This part holds one of the two bearings on which the rear wheel beam of a heavy carrier rocks by ±1.2°.

All sizes are from the bearing's centre:
- Above: a flat steel face 65 mm up, with M16 threads in line at 65 and 100 mm to each side. They are reached only from below.
- Bearing: spherical plain bearing, 90 mm outside, outer ring 36 mm wide, centred in the block. It goes in from the rocking beam's side.
- On that side, screw heads come within 54 mm of the centre.
- Load: 65 kN upward; 18 kN of thrust away from the rocking beam, which a press fit alone must not carry.
- The shaft's end passes through the bearing and must turn freely.
- Oil mist and dust; no regular service.
- Twelve a year, so no special tooling.

The upward load goes straight from the bearing into the face above, so a plain block is enough. It is milled from sawn S355 flat bar, 240 x 130 x 60 mm. The upper face is milled first, then the bearing's seat.

The seat is bored to M7 for a light press fit: 89.965 to 90 mm, where the program draws 89.96. It is 48 mm deep from the rocking beam's side. That centres the 36 mm ring and leaves a shoulder 12 mm thick behind it, with an 82 mm hole for the shaft's end. Thrust presses the ring onto the shoulder: 18 kN on about 800 mm² is 22 MPa. A 1 mm lead-in starts the ring straight.

Four 17.5 mm holes run through the full height for long M16 screws. Between the seat and the nearest hole 11 mm of steel remains, and the same outside the last one. Half the thickness is 30 mm, well short of the screw heads at 54.

CAD program (OpenSCAD, mm):

```openscad
// Rocker hanger. The origin is the bearing's middle, and +Y is up; the shoulder is on the outer side, +Z, and takes the drives' thrust.

$fn = 96;
eps = 0.01;

CLEAR_16 = 17.5;
TOP = 960;
DECK_T = 5;
FRAME_TOP = TOP - DECK_T;
GIRDER_H = 190;
GIRDER_LOW = FRAME_TOP - GIRDER_H;
PLATE_T = 25;
PIVOT_Z = 675;
PAD_LOW = GIRDER_LOW - PLATE_T;
ROCKER_BEARING = [60, 90];
ROCKER_RINGS = [44, 36];
HANGER = [240, 2 * (PAD_LOW - PIVOT_Z), 60];
HANGER_BOLT_X = [65, 100];

HANGER_SEAT = ROCKER_BEARING[1] - 0.04;  // the seat is bored to M7; as drawn it is 0.005 under
HANGER_SEAT_L = (HANGER[2] + ROCKER_RINGS[1]) / 2;
HANGER_WAY = ROCKER_BEARING[1] - 8;

// A seat with a lead-in, bored up from z = 0.
module bored(d, depth, lead = 1) {
    translate([0, 0, -eps]) {
        cylinder(h = depth + eps, d = d);
        cylinder(h = lead + eps, r1 = d / 2 + lead + eps, r2 = d / 2);
    }
}

module hanger() {
    difference() {
        cube(HANGER, center = true);

        cylinder(h = HANGER[2] + 2 * eps, d = HANGER_WAY, center = true);

        translate([0, 0, -HANGER[2] / 2])
            bored(HANGER_SEAT, HANGER_SEAT_L);

        for (x = HANGER_BOLT_X, s = [-1, 1])
            translate([s * x, 0, 0])
                rotate([90, 0, 0])
                    cylinder(h = HANGER[1] + 2 * eps, d = CLEAR_16, center = true);
    }
}

hanger();
```
